Half of the fixed outer ring of a crossed roller bearing in a robot joint. Two go into each joint, 3,000 a year.

The pair fills a housing bore of 68, whose aluminium wall is only 1 mm thick, and is clamped over 10 mm of length. Datum is the plane between the two halves, where the roller centres lie. The 46 rollers, 3.5 across and 3.4 long, stand on a 52.5 circle, tilted 45° in turn to either side. The inner ring is 51.5 across beside its track.

In front, a seal of 58 outside reaches 1.8 into the pair. Behind, a gear's spigot, also 58, reaches 1.6 into it. Screws and dowels pass on a 64 circle: twelve M3 at 15° and every 30°, and twelve of up to 2.5 at 0° and every 30°. The M3 screws pull 2 kN each.

The worst roller presses with 130 N. The rollers are to run with 0.005 of preload, warm or cold.

With the ring split at the roller centres, each half carries one flank of the V, and two like pieces make the bearing. Each is 5 mm wide. A 1.8 mm recess of 58 mm in the back takes the seal on one half and the gear's spigot on the other.

The screws on 64 need 3.4 mm of width. As closed holes they would leave 0.3 mm to the rim, and such a sliver would crack in hardening. So I mill them as notches open to the outside, 24 in all. Between notch and track 1.6 mm of steel remains, and between notch and recess 1.3 mm.

100Cr6 is hardened through, since the track needs it and no thread has to stay soft. The blank is turned from tube. After hardening the faces are ground, then outside, track and recess in one holding. The two halves meet face to face, so ground steel alone sets the preload. The outside is 0.02 mm oversize, which only centres the race.

The model, in CadQuery:

```python
"""Outer race. Half of the outer ring, notched for the screws and dowels; two lie face to face."""

from math import sqrt
import cadquery as cq

LEAD = 0.3  # lead-in of seats and pilots, and the chamfer at a seam
BREAK = 0.2  # chamfer of small edges
RACE_GRIP = 0.02  # interference of the races in the housing's thin wall: it centres them, and has no part in the preload
CLEAR = {2: 2.2, 2.5: 2.7, 3: 3.4}
ROLLER_D = 3.5
ROLLER_PCD = 52.5
ROLLER_PRELOAD = 0.005  # the rollers are this much thicker than the ground tracks are apart; they are picked in grades of 0.002
RACE_D, RACE_BORE, RACE_WIDE = 68, 53.3, 5
RECESS_D, RECESS_DEEP = 58, 1.8  # in a race's back: the front one seats the seal, the rear one the gear's spigot
VEE = (ROLLER_D - ROLLER_PRELOAD) / sqrt(2)  # from the roller's centre to the root of each V
FIXED_PCD = 64
FIXED_HOLES = 12
MOUNT_ANGLES = [(k + 0.5) * 360 / FIXED_HOLES for k in range(FIXED_HOLES)]
BETWEEN_ANGLES = list(range(0, 360, 360 // FIXED_HOLES))
RACE_NOTCHES = [(CLEAR[3], MOUNT_ANGLES), (CLEAR[2.5], BETWEEN_ANGLES)]
RACE_LIP = VEE - (RACE_BORE - ROLLER_PCD) / 2  # how far the track runs along the axis
RECESS_Z = RACE_WIDE - RECESS_DEEP
RACE_OUTSIDE = [(RACE_D + RACE_GRIP, 0, LEAD), (RACE_D + RACE_GRIP, RACE_WIDE, LEAD)]  # from the parting face to the back
RACE_INSIDE = [(ROLLER_PCD + 2 * VEE, 0), (RACE_BORE, RACE_LIP), (RACE_BORE, RECESS_Z, BREAK), (RECESS_D, RECESS_Z, LEAD), (RECESS_D, RACE_WIDE, BREAK)]


def chamfered(outline):
    """A closed outline as (radius, z) corners, with its chamfers cut."""
    corners = [cq.Vector(p[0] / 2, p[1]) for p in outline]
    points = []
    for k, corner in enumerate(corners):
        if len(outline[k]) > 2:
            points += [corner + (other - corner).normalized() * outline[k][2] for other in (corners[k - 1], corners[(k + 1) % len(corners)])]
        else:
            points.append(corner)
    return [(p.x, p.y) for p in points]


def half_section(outside, inside):
    """The sketch that a turned piece is revolved from."""
    return cq.Workplane("XZ").polyline(chamfered(outside + inside[::-1])).close()


race = half_section(RACE_OUTSIDE, RACE_INSIDE).revolve(360, (0, 0, 0), (0, 1, 0))
for wide, angles in RACE_NOTCHES:
    notches = (
        cq.Workplane("XY")
        .polarArray(FIXED_PCD / 2 + wide / 2, angles[0], 360, len(angles))
        .slot2D(2 * wide, wide)
        .extrude(RACE_WIDE)
    )
    race = race.cut(notches)

result = race
```
